The 2.5 kg screen head of a serving robot bolts onto a steel crossbar, 50 mm deep, that is hidden under a plastic cover. The cover's outer face is 4 mm above the bar, with an opening of 80 × 37 mm, and the head must bear on steel and not on plastic.

From the opening's centre, x across and y rearward, M5 screws come up through the bar at x = ±24, and two 4 mm dowels in the head's foot point down at (±17, −11). A cable plug of 17 × 9 mm passes up through the middle, with a 1 mm latch on one long side. A hand may push the screen with 50 N, 200 mm above the bar. 1,500 a year, indoors.

The head's seat has to stand above the cover, so I weld a 5 mm steel pad onto the bar. It ends 1 mm proud of the plastic, and the screws clamp steel on steel.

The pad is 70 × 34 mm. In the 80 mm opening that leaves 5 mm at each end, enough for a 3 mm fillet weld, and 1.5 mm at front and back. A 50 N push at 200 mm is 10 N·m. Taken over half the pad's depth, 17 mm, it pulls 590 N on two M5 screws, which is little for them.

The middle hole is 22 mm, since the plug is about 19 mm across its corners. Screw holes are 5.5 mm. Dowel holes are 4.3 mm, so the pins still enter after painting and set the head straight to within a few tenths. It is a flat laser-cut blank in S235, which welds easily to the bar and is coated with it.

The model, in OpenSCAD:

```openscad
// Neck pad.

$fn = 96;

PLATE = 5;
NECK_BOLT = 24;
NECK_PAD = [70, 34];
NECK_HOLE = 22;
NECK_PIN = [17, -11];
NECK_PIN_D = 4;
SIDES = [-1, 1];
eps = 0.01;

// Upright plain holes, each with its twin on the other side.
module bores(point, d, depth = PLATE) {
    for (s = SIDES)
        translate([s * point[0], point[1], -eps])
            cylinder(d = d, h = depth + 2 * eps);
}

difference() {
    linear_extrude(PLATE)
        difference() {
            offset(r = 5)
                square([NECK_PAD[0] - 2 * 5, NECK_PAD[1] - 2 * 5], center = true);
            circle(d = NECK_HOLE);
        }
    bores([NECK_BOLT, 0], 5.5);
    bores(NECK_PIN, NECK_PIN_D + 0.3);
}
```
